Housing of a small three-jaw air gripper, 600 a year. Heights are from its foot.
- Foot: a 34.96 spigot, 1.2 high; three M4 screws on a 44 circle; a 3 mm dowel at radius 22. On half of the grippers a lug, 7.8 wide and 4 thick, lies under each screw's head and runs straight out past the rim.
- Piston: sealed for a 32 mm bore, working between heights 7.1 and 21.4. Its 9.95 mm rod goes on toward the jaws and needs a seal and a guide.
- Rear closure: a sealed disc for a 34 mm seat, held by a 35 mm circlip.
- Three jaws, 120 degrees apart, slide 4 mm radially. Stem 7.95 wide; flange 13.8 wide, from height 30.5 to 35.95. A wedge on the rod moves them: its three lobes, 10 wide, reach 10.4 from the axis along the jaws, 10.8 at their corners, and come down to height 27.6.
- Fingers press with up to 140 N at height 64.
- A 26.5 mm cover, 1.5 thick, closes the middle, on three M2.5 screws at radius 10.3 between the jaws.
- M5 air fittings; slot switches 6.1 x 4.3.
- 0.75 MPa, coolant, chips.

Undercut switch slots along a round body are slow to mill but free in an extrusion, so this is a length of 6063 section, 52 across and 41 high, with four lipped slots. It is bored, slotted and ported; the bores are honed, then hard-anodised, because rod and jaws slide directly on the coat.

- A wall from height 21.4 to 27.3 divides air from wedge. It stops the piston, and holds the rod's seal between guide lands of 1.0 and 2.9.
- T-slots 8 and 14.2 wide guide the jaws. The lips above the flanges are 5 thick outside the cover's seat and 3.5 under it. High fingers try to tip the jaws out, and the inner ends then press up under the seat: 140 N on a lever of 30 is 4.2 N m, or 350 N with the bearing ends taken 12 apart. Two lips share it, at 10 MPa in shear over 5 of their length, so 3.5 is enough there.
- The foot is bored in steps of 35, 34 and 32, with 20 degree lead-ins, so seals pass the circlip groove uncut.
- Mounting screws sit between the jaws, in pockets at height 31.
- A short riser in the wall takes closing air to the piston's upper side.
- The switch slots stay 4 from the cylinder.

The model, in CadQuery:

```python
"""Gripper body."""

import math
import cadquery as cq

PITCH = {2.5: 0.45, 3: 0.5, 4: 0.7, 5: 0.8, 6: 1, 10: 1.5}
CLEAR = {2.5: 2.7, 4: 4.5, 5: 5.5, 6: 6.6}
EDGE, LEAD = 0.3, 0.5  # broken edge, lead-in
DOWEL_SLIP = 0.1
GRIP_D, GRIP_H, GRIP_CHAMFER = 52, 41, 2
JAW_ANGLES, BOLT_ANGLES = (60, 180, 300), (0, 120, 240)
BOLT_M = 4
BOLT_R = 22
POCKET_W = 8
POCKET_Z = 31
GROOVE_W, GROOVE_H, GROOVE_MOUTH, GROOVE_R, GROOVE_SPREAD = 6.4, 4.4, 5, 20, 21.5  # T-slots for 6.1 x 4.3 cylinder switches, which lock under the lips
GROOVE_ANGLES = [a + side * GROOVE_SPREAD for a in BOLT_ANGLES[:2] for side in (-1, 1)]
AIR_M, AIR_SPOT_D, AIR_SPOT, AIR_THREAD, AIR_DRILL, AIR_D, AIR_END_R = 5, 10, 0.7, 4.6, 6, 2, 13.5
OPEN_PORT, CLOSE_PORT = (260, 8), (220, 24.5)  # angle, height
OPEN_DROP = 0.8  # the opening port's air hole lies this much lower, clear of the piston's seal
RISER_D, RISER_R, RISER_Z = 2.5, 14.5, 26.5
GRIP_PIN, GRIP_PIN_L, GRIP_PIN_IN, GRIP_PIN_ANGLE = 3, 8, 5, 180
CYL_D, CEILING, REAR_D, REAR_Z = 32, 21.4, 34, 6.8
REGISTER_D = 35  # wider than the rear cap's O-ring, which passes it and the circlip groove untouched
CLIP_D = 37
CLIP_Z = 1.4
CLIP_GROOVE = 1.6
CLIP_TOP = CLIP_Z + CLIP_GROOVE
SEAL_LEAD, SEAL_LEAD_ANGLE, SEAL_LEAD_R = 0.4, 20, 1  # O-ring lead-in of cap seat and cylinder, ISO 3601-2: width a side, angle, blend into the bore
SEAL_LEAD_L = SEAL_LEAD / math.tan(math.radians(SEAL_LEAD_ANGLE))
ROD_BORE = 10
ROD_SEAL_D = 12.5
ROD_SEAL_Z = 22.4
THIN_SEAL_W = 2
CHAMBER_Z, CHAMBER = 27.3, (10.4, 10.8, 2.7, 3)  # width, reach, corner and blend of its lobes
COVER_D = 27
COVER_T = 1.5
COVER_M = 2.5
COVER_R = 10.3
COVER_THREAD = 4.3
COVER_DRILL = 5.2
JAW_W = 8
JAW_FOOT = 30.5
FLANGE_W = 14.2
FLANGE_TOP = 36
SUMP_W = 7
SUMP_DEPTH = 0.6


def polar(r, angle):
    return r * math.cos(math.radians(angle)), r * math.sin(math.radians(angle))


def level(z):
    return cq.Workplane("XY", origin=(0, 0, z))


def outward(length, width, height):
    """A block from the axis out along +x, standing on z = 0."""
    return cq.Workplane("XY").box(length, width, height, centered=(False, True, False))


def turn(tool, angle):
    return tool.rotate((0, 0, 0), (0, 0, 1), angle)


def tapped(part, face, points, m, thread, drill):
    """A blind coarse thread and its core hole."""
    part = part.copyWorkplane(face).pushPoints(points).hole(m - PITCH[m], drill)
    return part.copyWorkplane(face).pushPoints(points).hole(m, thread)


BOLTS = [polar(BOLT_R, a) for a in BOLT_ANGLES]
GRIP_PIN_AT = polar(BOLT_R, GRIP_PIN_ANGLE)


def three_lobes(width, reach, corner, blend, height):
    star = outward(reach, width, height)
    star = turn(star, JAW_ANGLES[0]).union(turn(star, JAW_ANGLES[1])).union(turn(star, JAW_ANGLES[2]))
    star = star.edges("|Z").filter(lambda e: math.hypot(e.Center().x, e.Center().y) > reach).fillet(corner)
    return star.edges("|Z").filter(lambda e: math.hypot(e.Center().x, e.Center().y) < 0.6 * width).fillet(blend)


def port_face(angle, z):
    return cq.Workplane(cq.Plane(origin=(*polar(GRIP_D / 2 - AIR_SPOT, angle), z), xDir=(0, 0, 1), normal=(*polar(1, angle), 0)))


COVER_SCREWS = [polar(COVER_R, a) for a in BOLT_ANGLES]
COVER_Z = GRIP_H - COVER_T

r, register, rear, clip, cylinder, rod, seal = GRIP_D / 2, REGISTER_D / 2, REAR_D / 2, CLIP_D / 2, CYL_D / 2, ROD_BORE / 2, ROD_SEAL_D / 2
cylinder_throat, rear_throat = (cylinder, REAR_Z + SEAL_LEAD_L), (rear, CLIP_TOP + SEAL_LEAD_L)  # where the lead-ins end
outline = [(register + EDGE, 0), (r - LEAD, 0), (r, LEAD), (r, GRIP_H - GRIP_CHAMFER), (r - GRIP_CHAMFER, GRIP_H), (COVER_D / 2, GRIP_H), (COVER_D / 2, COVER_Z),
           (rod, COVER_Z), (rod, ROD_SEAL_Z + THIN_SEAL_W), (seal, ROD_SEAL_Z + THIN_SEAL_W), (seal, ROD_SEAL_Z), (rod, ROD_SEAL_Z), (rod, CEILING),
           (cylinder, CEILING), cylinder_throat, (cylinder + SEAL_LEAD, REAR_Z), (rear, REAR_Z),
           rear_throat, (rear + SEAL_LEAD, CLIP_TOP), (clip, CLIP_TOP), (clip, CLIP_Z), (register, CLIP_Z), (register, EDGE)]
half = (
    cq.Sketch()
    .polygon(outline + outline[:1])
    .vertices(cq.selectors.NearestToPointSelector((*cylinder_throat, 0)) + cq.selectors.NearestToPointSelector((*rear_throat, 0)))
    .fillet(SEAL_LEAD_R)
)
body = cq.Workplane("XZ").placeSketch(half).revolve(360, (0, 0, 0), (0, 1, 0))

# four switch grooves
groove = outward(GROOVE_H, GROOVE_W, GRIP_H).union(outward(GRIP_D, GROOVE_MOUTH, GRIP_H)).translate((GROOVE_R, 0, 0))
for angle in GROOVE_ANGLES:
    body = body.cut(turn(groove, angle))

body = body.cut(three_lobes(*CHAMBER, GRIP_H).translate((0, 0, CHAMBER_Z)))

# T-slots
jaw_slot = (
    outward(GRIP_D, JAW_W, GRIP_H)
    .union(outward(GRIP_D, FLANGE_W, FLANGE_TOP - JAW_FOOT))
    .union(outward(GRIP_D, SUMP_W, SUMP_DEPTH).translate((0, 0, -SUMP_DEPTH)))
    .translate((0, 0, JAW_FOOT))
)
for angle in JAW_ANGLES:
    body = body.cut(turn(jaw_slot, angle))

pockets = level(POCKET_Z).polarArray(BOLT_R + POCKET_W, 0, 360, 3).slot2D(3 * POCKET_W, POCKET_W).extrude(GRIP_H)
body = body.cut(pockets)
body = body.copyWorkplane(level(POCKET_Z)).pushPoints(BOLTS).hole(CLEAR[BOLT_M], POCKET_Z)
body = tapped(body, level(COVER_Z), COVER_SCREWS, COVER_M, COVER_THREAD, COVER_DRILL)

for port, drop in ((OPEN_PORT, OPEN_DROP), (CLOSE_PORT, 0)):
    face = port_face(*port)
    body = body.cut(face.circle(AIR_SPOT_D / 2).extrude(AIR_SPOT))
    body = tapped(body, port_face(*port), [(0, 0)], AIR_M, AIR_THREAD, AIR_DRILL)
    body = body.copyWorkplane(port_face(*port)).pushPoints([(-drop, 0)]).hole(AIR_D, r - AIR_SPOT - AIR_END_R)

body = body.copyWorkplane(level(RISER_Z)).pushPoints([polar(RISER_R, CLOSE_PORT[0])]).hole(RISER_D, RISER_Z - CEILING)
grip_pin_hole = level(0).pushPoints([GRIP_PIN_AT]).circle((GRIP_PIN + DOWEL_SLIP) / 2).extrude(GRIP_PIN_L - GRIP_PIN_IN + 1)
body = body.cut(grip_pin_hole)

result = body
```
